Close a blind drive's gearbox from above and carry the upper ends of its shafts; positions (x, y) in mm count from the output axis, h from the joint with the lower case. A 10 x 6 bush sits at (0, 0) from h 7.4 and takes up to 235 N sideways in a tug on the chain, which must pass into a housing deck with a 13 mm hole between h 11.8 and 13.4; a 5 x 3 bush sits at (-27.1, 5.8) from h 7.2, a 2.97 pin at (-14.1, 5.6) ends at h 11 above a gear that reaches h 8.6, and a 9 mm ball bearing at x -35 to -32.5, y -4.5, with its top at h 9.5, must not lift. The lower case offers 3.7 mm holes at (-1.5, 14.3) and (-17, -13.6) and screw holes for 2.2 mm screws at (-27, -14.3), (-34, 14.6) and (15.1, 0), and its motor wall ends at x -36.7; 100,000 a year.

The 235 N at the output bush settles the shape. A 12.8 mm boss round the bush rises through the deck's hole with 0.1 mm of play all round, so the housing takes the pull and the thin lid doesn't. A lip with an 8 mm opening stops the bush from creeping out at the top.

PA6-GF30 is moulded with one core for both bush seats and the pin hole, so their distances match the lower half. Twelve crush ribs hold the large bush and eight the small one. A boss ends 0.3 mm above the gear on the pin, and a short rib ends 0.05 mm above the ball bearing to keep it down.

Two 3.6 mm pegs, 3 mm long, place the lid before the screws go in. Lugs 2.4 mm thick take the three screws low down. The walls are 1.4 mm and follow the gears, and the lid stops 0.1 mm short of the motor's wall.

CAD program (build123d, mm):

```python
"""Gearcase lid. The output axis stands at x 140, y 0, and the joint with the lower case lies at z 12.6."""

import math
from functools import cache
from build123d import *

WIDTH = 40
AXIS_X = 140  # the output axis
DEPTH = 40
RIB = 1.2
DRAFT, CORE_DRAFT = 1, 0.6  # outside; on bosses, ribs and hidden walls
PLAY = 0.2  # between mouldings that slide
LEAD_IN = 0.3
SEAT_PLAY, CRUSH_RIB = 0.1, 0.8  # press seats in mouldings: the bore's play and its ribs
BUSH_CRUSH = 0.1
IDLER_CRUSH = 0.04
WORM_WHEEL, FIRST_PINION = (25, 0.5, 0, 0.06), (14, 0.5, 0.3, 0.05)
COMPOUND_WHEEL, FINAL_PINION = (38, 0.5, -0.3, 0.08), (12, 0.8, 0.3, 0.06)
OUTPUT_WHEEL = (26, 0.8, -0.3, 0.08)
WORM_PITCH_D = 8
MOTOR_X, MOTOR_Y, MOTOR_Z, MOTOR_BOSS_H = 101.3, -4.5, 17.6, 2  # middle of the motor's face, and the bearing boss on each end
WORM_X = MOTOR_X + MOTOR_BOSS_H + 0.3
COMPOUND_Y, WHEEL_Y = 5.6, MOTOR_Y + (WORM_PITCH_D + WORM_WHEEL[0] * WORM_WHEEL[1]) / 2
FINAL_SPAN = (FINAL_PINION[0] + OUTPUT_WHEEL[0]) * OUTPUT_WHEEL[1] / 2
FIRST_SPAN = (FIRST_PINION[0] + COMPOUND_WHEEL[0]) * COMPOUND_WHEEL[1] / 2
COMPOUND_X = AXIS_X - math.sqrt(FINAL_SPAN**2 - COMPOUND_Y**2)
WHEEL_X = COMPOUND_X - math.sqrt(FIRST_SPAN**2 - (COMPOUND_Y - WHEEL_Y) ** 2)
IDLER_Z, IDLER_H, IDLER_HUB, IDLER_FLOAT = 10.1, 11.1, 6, 0.3  # the compound gear, between its bosses
WORM_WHEEL_FACE = 4
IDLER_BUSH = (3, 5, 3)
PIN_SEAT = 3.02
BEARING = (4, 9, 2.5)
WORM_CLIP, WORM_CLIP_AT, CLIP_PLAY = (3.2, 7, 0.6), 0.75, 0.05
BEARING_X = WORM_X + WORM_CLIP_AT + WORM_CLIP[2] + CLIP_PLAY
BEARING_PLAY = 0.05
WHEEL_Z = MOTOR_Z - WORM_WHEEL_FACE / 2
PINION_FLOAT = 0.1
PINION_Z, WHEEL_SEAT_TOP = IDLER_Z - 0.1, WHEEL_Z + WORM_WHEEL_FACE + 0.1
PINION_BUSH_Z = (PINION_Z - PINION_FLOAT - IDLER_BUSH[2], WHEEL_SEAT_TOP + PINION_FLOAT)
FRONT_BUSH = (6, 10, 6)
FRONT_BUSH_Z = 20
SPLIT = 12.6
CASE_TOP = 24
CASE_WALL = 1.4
TIP_ROOM = 0.5
MOTOR_WALL, HEAD_ROOM, WORM_ROOM = 2, 3, 5.9
CASE_SCREWS = ((113, -14.3), (106, 14.6), (155.1, 0))
CASE_PEGS = ((138.5, 14.3), (123, -13.6))
PEG_D = 3.6
PEG_L = 3
LUG_D, PEG_LUG_D, LUG_R, LUG_T, BUSH_WALL, BUSH_LIP = 4.4, 6.2, 1, 2.4, 1.4, 0.9
MOTOR_HOLES = 17
CLEAR = 2.5
UP = (Align.CENTER, Align.CENTER, Align.MIN)


def lean(height, draft=DRAFT):
    """How far a drafted face moves over that height."""
    return abs(height) * math.tan(math.radians(draft))


def level(z):
    return Plane.XY.offset(z)


def drafted(plan, height, draft, mode=Mode.ADD):
    """A plan drawn up or down, narrowing as it goes."""
    with BuildPart() as prism:
        extrude(plan, abs(height), taper=draft)
    add(prism.part if height > 0 else prism.part.mirror(level(plan.vertices()[0].Z)), mode=mode)


def block(xs, ys, root, tip, draft=CORE_DRAFT, mode=Mode.ADD):
    """A rib or pocket that narrows from its root to its tip."""
    with BuildSketch(level(root)) as plan:
        with Locations((sum(xs) / 2, sum(ys) / 2)):
            Rectangle(abs(xs[1] - xs[0]), abs(ys[1] - ys[0]))
    drafted(plan.sketch, tip - root, draft, mode)


def post(at, d, root, tip, draft=CORE_DRAFT, mode=Mode.ADD):
    """A boss or hole that is d across at its tip and widens toward its root."""
    with Locations(Plane((*at, root), x_dir=(1, 0, 0), z_dir=(0, 0, tip - root))):
        if draft:
            Cone(d / 2 + lean(tip - root, draft), d / 2, abs(tip - root), align=UP, mode=mode)
        else:
            Cylinder(d / 2, abs(tip - root), align=UP, mode=mode)


def hole(at, d, mouth, bottom, draft=CORE_DRAFT):
    """A hole with a lead-in at its mouth."""
    post(at, d, mouth, bottom, draft, Mode.SUBTRACT)
    post(at, d - 0.2, mouth, mouth + math.copysign(LEAD_IN + 0.1, bottom - mouth), 45, Mode.SUBTRACT)


def press_seat(at, d, mouth, bottom, ribs, crush=BUSH_CRUSH, lead=LEAD_IN):
    """A bore with play, whose round crush ribs take up the moulding's scatter."""
    post(at, d + SEAT_PLAY, mouth, bottom, 0, Mode.SUBTRACT)
    radius = (d - crush + CRUSH_RIB) / 2
    for angle in (2 * math.pi * k / ribs for k in range(ribs)):
        post((at[0] + radius * math.cos(angle), at[1] + radius * math.sin(angle)), CRUSH_RIB, bottom, mouth, 0)
    post(at, d - crush - 0.1, mouth, mouth + math.copysign(lead + 0.1, bottom - mouth), 45, Mode.SUBTRACT)


def tip_radius(gear):
    teeth, module, shift, _ = gear
    return module * (teeth / 2 + 1 + shift)


def case_plan(z, wall=0, lugs=False, start=MOTOR_X - 2):
    """The room round the gears, the worm and the motor's screws; with a wall, the outside."""
    heads, gears = MOTOR_X + MOTOR_WALL + HEAD_ROOM, (((WHEEL_X, WHEEL_Y), WORM_WHEEL), ((COMPOUND_X, COMPOUND_Y), COMPOUND_WHEEL), ((AXIS_X, 0), OUTPUT_WHEEL))
    with BuildSketch(level(z)) as plan:
        with Locations((start, MOTOR_Y)):
            Rectangle(heads + wall - start, MOTOR_HOLES + 2 * (HEAD_ROOM + wall), align=(Align.MIN, Align.CENTER))
        with Locations((start, MOTOR_Y - WORM_ROOM - wall)):
            Rectangle(AXIS_X - start, WHEEL_Y - MOTOR_Y + WORM_ROOM + 2 * wall + 3, align=(Align.MIN, Align.MIN))
        for at, gear in gears:
            with Locations(at):
                Circle(tip_radius(gear) + TIP_ROOM + wall)
        for places, d in ((CASE_SCREWS, LUG_D), (CASE_PEGS, PEG_LUG_D)) if lugs else ():
            for x, y in places:
                with Locations((x, y)):
                    SlotCenterPoint((0, -math.copysign(3, y)) if y else (-3, 0), (0, 0), d)
        if lugs:  # round the corners beside them
            offset(amount=LUG_R)
            offset(amount=-LUG_R)
    return plan.sketch


@cache
def lid_room():
    with BuildPart() as room:
        extrude(case_plan(SPLIT), CASE_TOP - CASE_WALL - SPLIT, taper=CORE_DRAFT)
    return room.part


ceiling, start, boss = CASE_TOP - CASE_WALL, MOTOR_X + MOTOR_WALL + 0.1, FRONT_BUSH[1] + 2 * BUSH_WALL
bush_top = FRONT_BUSH_Z + FRONT_BUSH[2]
with BuildPart() as lid:
    extrude(case_plan(SPLIT, CASE_WALL), CASE_TOP - SPLIT, taper=DRAFT)
    extrude(case_plan(SPLIT, CASE_WALL, lugs=True), LUG_T, taper=DRAFT)
    add(lid_room(), mode=Mode.SUBTRACT)
    block((MOTOR_X - 5, start + lean(DEPTH - SPLIT, CORE_DRAFT)), (-WIDTH, WIDTH), DEPTH, SPLIT, mode=Mode.SUBTRACT)
    block((BEARING_X + PLAY, BEARING_X + BEARING[2] - PLAY), (MOTOR_Y - RIB, MOTOR_Y + RIB), ceiling, MOTOR_Z + BEARING[1] / 2 + BEARING_PLAY)
    post((WHEEL_X, WHEEL_Y), IDLER_BUSH[1] + 2 * BUSH_WALL, ceiling, PINION_BUSH_Z[1] + 0.1)
    press_seat((WHEEL_X, WHEEL_Y), IDLER_BUSH[1], PINION_BUSH_Z[1] + 0.1, PINION_BUSH_Z[1] + IDLER_BUSH[2], 8, IDLER_CRUSH)
    post((COMPOUND_X, COMPOUND_Y), IDLER_HUB, ceiling, IDLER_Z + IDLER_H + IDLER_FLOAT)
    hole((COMPOUND_X, COMPOUND_Y), PIN_SEAT, IDLER_Z + IDLER_H + IDLER_FLOAT, CASE_TOP, 0)
    post((AXIS_X, 0), boss, FRONT_BUSH_Z + 0.1, bush_top + BUSH_LIP - LEAD_IN, 0)
    post((AXIS_X, 0), boss - 2 * LEAD_IN, bush_top + BUSH_LIP - LEAD_IN, bush_top + BUSH_LIP, 45)
    press_seat((AXIS_X, 0), FRONT_BUSH[1], FRONT_BUSH_Z + 0.1, bush_top, 12)
    post((AXIS_X, 0), FRONT_BUSH[1] - 2, bush_top, bush_top + BUSH_LIP, 0, Mode.SUBTRACT)
    for at in CASE_SCREWS:
        post(at, CLEAR - 0.1, SPLIT + LUG_T, SPLIT, 0, Mode.SUBTRACT)
    for at in CASE_PEGS:
        post(at, PEG_D, SPLIT, SPLIT - PEG_L + LEAD_IN, 0)
        post(at, PEG_D - 2 * LEAD_IN, SPLIT - PEG_L + LEAD_IN, SPLIT - PEG_L, 45)

result = lid.part
```
